Outer side plate of a cleaning robot's right track, with the brush head's hinge and the side cover. 300 a year, outdoors.

Datum: outer face, midway between axles at axle height; y forward, z up, mm.

- Cross walls at y ±317, less 1 at the front for shims. M6 screws 18 inboard at z ±24, and at the rear also z 62.
- Bearing housing at y −225: 43.9 pilot, four M5 at 45° on a 56 circle.
- Idler axle at y 225, flats 10 apart, sliding 18 back and 6 forward. Its M6 tension screw passes the front end 17 inboard at z 0.
- Roller axles at y ±42 and ±126, z −41.2, on M6 screws.
- Hinge pin, M10, at (299, 58), loaded by about 100 N; stop peg on an M6 screw at (258, 14).
- Cover screws, M5, at y 0 and ±75, z 66, lifting 250 N together.
- Cover underside z 78; glass z −70.

Wheels, hinge and cover all take their places from this plate, so one laser cut in 3 mm 5052-H32 sets them together. Both ends are then bent inboard to meet the cross walls.

The plate rises to z 76, just under the cover, to reach the hinge and the cover screws. At the bends its end flanges are 70 mm high and 32 wide. The rear one continues up to z 71, 27 mm wide, for the third frame screw.

The hinge pin has a plain 10.2 mm hole. The least sheet left beside it is 5.9 mm, to the front edge. Pulled straight at that edge, 100 N makes only 100 / (2 × 5.9 × 3) = 3 MPa of shear.

Frame, peg and cover screws meet pressed-in nuts, in 8.7 mm holes for M6 and 6.4 for M5, because a 3 mm sheet holds too few threads. The idler's slot is 45 × 10.3 mm, and a 6.6 mm hole in the front flange passes the tension screw.

CAD program (build123d, mm):

```python
"""Right plate."""

from math import cos, radians, sin
from build123d import *

SHEET = 3
PLATE = 5
CLEAR = {3: 3.2, 4: 4.5, 5: 5.5, 6: 6.6}
CLINCH_HOLE = {4: 5.4, 5: 6.4, 6: 8.7}
B6002 = (15, 32, 9)
SIDES = (1, -1)  # front, rear
BODY_L = 640
DECK = 150
SKIRT_SCREW_Y, SKIRT_SCREW_Z = (0, -75, 75), 136
AXLE_Y = 225
AXLE_Z = 70
HUB = (-AXLE_Y, AXLE_Z)  # the drive axle, at the rear: y, and height over the glass
PULLEY_D = 125.4
TOOTH_H = 2.5
BAY = 140  # between the track plates
SHIM_T = 1
SHIM_PITCH = 24
PLATE_ENDS = {1: BODY_L / 2 - SHEET - SHIM_T, -1: BODY_L / 2 - SHEET}  # the drive end lies on the rear wall itself, which lines its bearings up
PLATE_LOW, PLATE_TOP, FLANGE_H, FLANGE_W = 50, 76, 70, 32
FRAME_SCREW_IN, FRAME_SCREW_Z = 18, (-SHIM_PITCH, SHIM_PITCH)
TOP_FRAME_SCREW_Z, TOP_FLANGE = 132, (27, 71)  # the outer plates have a third screw at the rear; its flange's width, and top over the axles
ROLLER_D = 38
ROLLER_Y = (-126, -42, 42, 126)
ROLLER_DROP = PULLEY_D / 2 - TOOTH_H - ROLLER_D / 2
TENSION_X, TAKE_UP, SLACKEN, IDLER_FLATS = 56, 6, 18, 10  # run back, the idler lets the belt's guide rib out of its grooves
HOUSING_PILOT = 44
HOUSING_PCD = 56
BEAM_Y = 340
PIVOT = (-41, -22)
PIN_D = 10
LUG_TAIL = (-92, -36, -56)
HEAD_UP = 4
PEG = (14, 7)
PEG_BACK = 44


def circle_of(pcd, count=4, first=45, about=(0, 0)):
    """Places on a pitch circle."""
    return [(about[0] + pcd / 2 * cos(a := radians(first + k * 360 / count)), about[1] + pcd / 2 * sin(a)) for k in range(count)]


def shape_of(plane, corners, radius=0):
    """A sketch with straight sides and rounded corners."""
    if sum(a[0] * b[1] - b[0] * a[1] for a, b in zip(corners, corners[1:] + corners[:1])) < 0:
        corners = corners[::-1]
    with BuildSketch(plane) as sketch:
        Polygon(*corners, align=None)
        if radius:
            fillet(sketch.vertices(), radius)
    return sketch.sketch


def discs(plane, d, spots=((0, 0),)):
    with BuildSketch(plane) as sketch:
        with Locations(*spots):
            Circle(d / 2)
    return sketch.sketch


def slots(plane, length, width, spots=((0, 0),), turn=0):
    with BuildSketch(plane) as sketch:
        with Locations(*spots):
            SlotOverall(length, width, rotation=turn)
    return sketch.sketch


def folded(plane, path, t, radii=None):
    """The section of a bent strip, t thick to the left of its path, with an inside radius at each corner."""
    near = [Vector(p) for p in path]
    ways = [(b - a).normalized() for a, b in zip(near, near[1:])]
    left = [Vector(-w.Y, w.X) for w in ways]
    far = [p + (a + b) * (t / (1 + a.dot(b))) for p, a, b in zip(near, left[:1] + left, left + left[-1:])]
    with BuildSketch(plane) as sketch:
        Polygon(*near, *far[::-1], align=None)
        for k, r in enumerate(radii or [t] * (len(path) - 2), 1):
            turns_left = ways[k - 1].cross(ways[k]).Z > 0
            for corner, radius in ((near[k], r + t * turns_left), (far[k], r + t * (not turns_left))):
                fillet(sketch.vertices().sort_by_distance(corner)[0], radius)
    return sketch.sketch


def pierce(sketch, depth=PLATE):
    """Cuts the sketch through the sheet that it lies on."""
    extrude(sketch, amount=depth, both=True, mode=Mode.SUBTRACT)


def track_plate(top, rows):
    """A side plate whose ends are bent toward -x; the origin lies on its +x face, between the axles."""
    neck, outline, front, rear = FLANGE_H / 2, [], PLATE_ENDS[1], -PLATE_ENDS[-1]
    for e in SIDES:
        flat = PLATE_ENDS[e] - 2 * SHEET
        low = [(flat, -neck), (flat - 18, -neck), (flat - 34, -PLATE_LOW)]
        half = low[::-1] + ([(y, -z) for y, z in low] if top == PLATE_LOW else [(flat, top)])
        outline += [(e * y, z) for y, z in half[::e]]
    extrude(shape_of(Plane.YZ, outline), amount=-SHEET)
    extrude(folded(Plane.XY, [(-FLANGE_W, rear), (0, rear), (0, front), (-FLANGE_W, front)], SHEET), amount=neck, both=True)
    pierce(discs(Plane.XZ, CLINCH_HOLE[6], [(-FRAME_SCREW_IN, z) for z in FRAME_SCREW_Z]), BODY_L)
    pierce(discs(Plane.YZ, HOUSING_PILOT + 0.1, [(HUB[0], 0)]))
    pierce(discs(Plane.YZ, CLEAR[5], circle_of(HOUSING_PCD, about=(HUB[0], 0))))
    pierce(discs(Plane.YZ, CLEAR[6], [(y, z) for y in ROLLER_Y for z in rows]))
    pierce(slots(Plane.YZ, SLACKEN + TAKE_UP + B6002[0] + 6, IDLER_FLATS + 0.3, [(AXLE_Y + (TAKE_UP - SLACKEN) / 2, 0)]))


PIVOT_Y, PIVOT_Z = BEAM_Y + PIVOT[0], DECK + PIVOT[1]
PEG_AT = tuple(Vector(PIVOT_Y, PIVOT_Z) + Vector(-PEG_BACK, LUG_TAIL[2] - PIVOT[1] - PEG[0] / 2).rotate(Axis.Z, HEAD_UP))[:2]

rear = -PLATE_ENDS[-1]
with BuildPart() as p:
    track_plate(PLATE_TOP, (-ROLLER_DROP,))
    extrude(folded(Plane.XY, [(-TOP_FLANGE[0], rear), (0, rear), (0, rear + 3 * SHEET)], SHEET), amount=TOP_FLANGE[1])
    pierce(discs(Plane.XZ.offset(-rear), CLINCH_HOLE[6], [(-FRAME_SCREW_IN, z - AXLE_Z) for z in (AXLE_Z + FRAME_SCREW_Z[1], TOP_FRAME_SCREW_Z)]))
    pierce(discs(Plane.XZ.offset(-PLATE_ENDS[1]), CLEAR[6], [(TENSION_X - BAY / 2 - SHEET, 0)]))
    pierce(discs(Plane.YZ, CLINCH_HOLE[5], [(y, SKIRT_SCREW_Z - AXLE_Z) for y in SKIRT_SCREW_Y]))
    pierce(discs(Plane.YZ, PIN_D + 0.2, [(PIVOT_Y, PIVOT_Z - AXLE_Z)]))
    pierce(discs(Plane.YZ, CLINCH_HOLE[6], [(PEG_AT[0], PEG_AT[1] - AXLE_Z)]))

result = p.part
```
